- Main plate of an inert training pod under a drone. Everything else in the pod is fixed to it.
- Datum: centre of the payload bolt square, on the plate's underside; x across, y to the tail.
- Four pillars stand on top at (±75, ±75), held by M5 screws from below.
- Two ties hang below at (0, -35.5) and (0, 23.5), held by M5 screws from above.
- Six 50 mm plastic tubes come up against the underside at x = ±33, y = -65, -6 and 53, and must not shift sideways.
- A panel socket with an M12 thread sits at (88, 40).
- A cover fits round the edge. Inside it measures 214 x 230 mm, centred on y = -10, with its corners cut off.
- Load: 0.4 kg hangs below, at up to 3.2 g. Light rain, -10 to 40 °C.
- Yearly need: 120.

Only about 13 N hangs below, so stiffness and flatness matter more than strength. I choose 4 mm phenolic laminate: it has about half the density of aluminium, doesn't rust, and stays firm under screw heads. At 120 a year it is routed from sheet without a tool of its own.

All features are open to the underside, so one set-up cuts everything. Each tube gets a round seat 50.6 mm across and 1 mm deep, which holds it sideways with 0.3 mm to spare all round and leaves 3 mm of plate. The narrowest rib between two seats is 8.4 mm.

Pillars and ties have 5.5 mm holes for their M5 screws, and the socket a 12.5 mm hole. The outline follows the cover's inside with a gap of 0.7 mm, enough for the scatter of a formed shell.

The part in build123d (millimetres):

```python
"""Pod floor."""

import math
from functools import cache
from build123d import *

CLEAR = {3: 3.4, 4: 4.5, 5: 5.5}
SHELL_T = 2
PAYLOAD_PITCH = 150  # payload face: four M5 on a 150 square
POD_Y = -10
POD_W = 218
POD_L = 234
POD_CORNER = 22
POD_FLOOR_T = 4
POD_RECESS = 1
DUMMY_D = 50
DUMMY_X = 33
DUMMY_PITCH = 59
DUMMY_Y = -6
DUMMIES = [(x, DUMMY_Y + k * DUMMY_PITCH) for x in (-DUMMY_X, DUMMY_X) for k in (-1, 0, 1)]
TIES = [(0, DUMMY_Y + k * DUMMY_PITCH / 2) for k in (-1, 1)]
PILLARS = [(x * PAYLOAD_PITCH / 2, y * PAYLOAD_PITCH / 2) for x in (-1, 1) for y in (-1, 1)]
DUMMY_SEAT = DUMMY_D + 0.6
POD_SOCKET = (88, 40)
SOCKET_HOLE = 12.5
UP = (Align.CENTER, Align.CENTER, Align.MIN)
CUT = Mode.SUBTRACT
Z = Vector(0, 0, 1)


def at(point, way=Z):
    """A place whose z axis points along way."""
    return Plane(tuple(point), z_dir=tuple(way)).location


def rods(points, way, d, length, mode=Mode.ADD):
    with Locations(*[at(p, way) for p in points]):
        Cylinder(d / 2, length, align=UP, mode=mode)


def holes(points, way, d, depth):
    rods(points, way, d, depth, CUT)


def level(points, z):
    return [(x, y, z) for x, y in points]


def octagon(side, nose, diagonal):
    reach = diagonal * math.sqrt(2)
    quarter = [(side, reach - side), (reach - nose, nose)]
    half = quarter + [(-x, y) for x, y in quarter[::-1]]
    return half + [(-x, -y) for x, y in half]


def rounded_octagon(plan, radius, inset=0):
    with BuildSketch(mode=Mode.PRIVATE) as outline:
        Polygon(*octagon(*[v - inset for v in plan]), align=None)
        fillet(outline.vertices(), radius)
    return outline.sketch


POD_PLAN = (POD_W / 2, POD_L / 2, (POD_W + POD_L - 2 * POD_CORNER) / 2 / math.sqrt(2))


@cache
def make_pod_floor():
    with BuildPart() as part:
        with BuildSketch():
            with Locations((0, POD_Y)):
                add(rounded_octagon(POD_PLAN, 15, SHELL_T + 0.7))
            with Locations(*PILLARS, *TIES):
                Circle(CLEAR[5] / 2, mode=CUT)
            with Locations(POD_SOCKET):
                Circle(SOCKET_HOLE / 2, mode=CUT)
        extrude(amount=POD_FLOOR_T)
        holes(level(DUMMIES, 0), Z, DUMMY_SEAT, POD_RECESS)
    return part.part


result = make_pod_floor()
```
